The job is a soft layer between a metal hold-down strap and a 2.1 kg battery, one for each of two batteries on a small robot.

The strap's flat underside is 51 mm wide. The battery's flat face below it runs 84 mm along the strap, measured from the strap's middle; beyond that a lid stands 0.5 mm higher and should not be loaded. The nominal gap between strap and battery is 4 mm. The strap bows upward by nearly 2 mm at its middle once it is loaded, and the layer must still touch there.

In transport a jolt may push the battery up with 103 N. The layer must stay with the strap when the strap is lifted off. Dry use indoors and out. We need 300 a year.

Contact has to survive a gap that varies from 4 mm to almost 6 mm, so the pad is soft sponge with a free thickness of 6 mm. Screwing the strap down squeezes it by up to a third, and it still reaches the battery where the strap bows.

In plan it is 50 x 80 mm. That leaves 0.5 mm at each edge of the strap. Centred on the battery's 84 mm face, it also stays 2 mm short of the lid. A jolt of 103 N on 4,000 mm² is 26 kPa. A sponge that takes 50 kPa at 25% squeeze carries that without going flat.

It is cut from self-adhesive sheet, so it stays on the strap. The corners have a 2 mm radius.

The model, in FreeCAD:

```python
"""Strap pad."""

import FreeCAD as App
import Part
from FreeCAD import Vector

STRAP_PAD = (50, 80, 6)  # soft EPDM sponge (50 kPa at 25%) on each battery; free size, the strap's legs draw it down to 4
PAD_CORNER = 2


def pad(length, width, thickness):
    box = Part.makeBox(length, width, thickness, Vector(-length / 2, -width / 2, 0))
    corners = [e for e in box.Edges if e.BoundBox.ZLength > thickness / 2]
    return box.makeFillet(PAD_CORNER, corners)


result = pad(*STRAP_PAD)
Part.show(result)
```
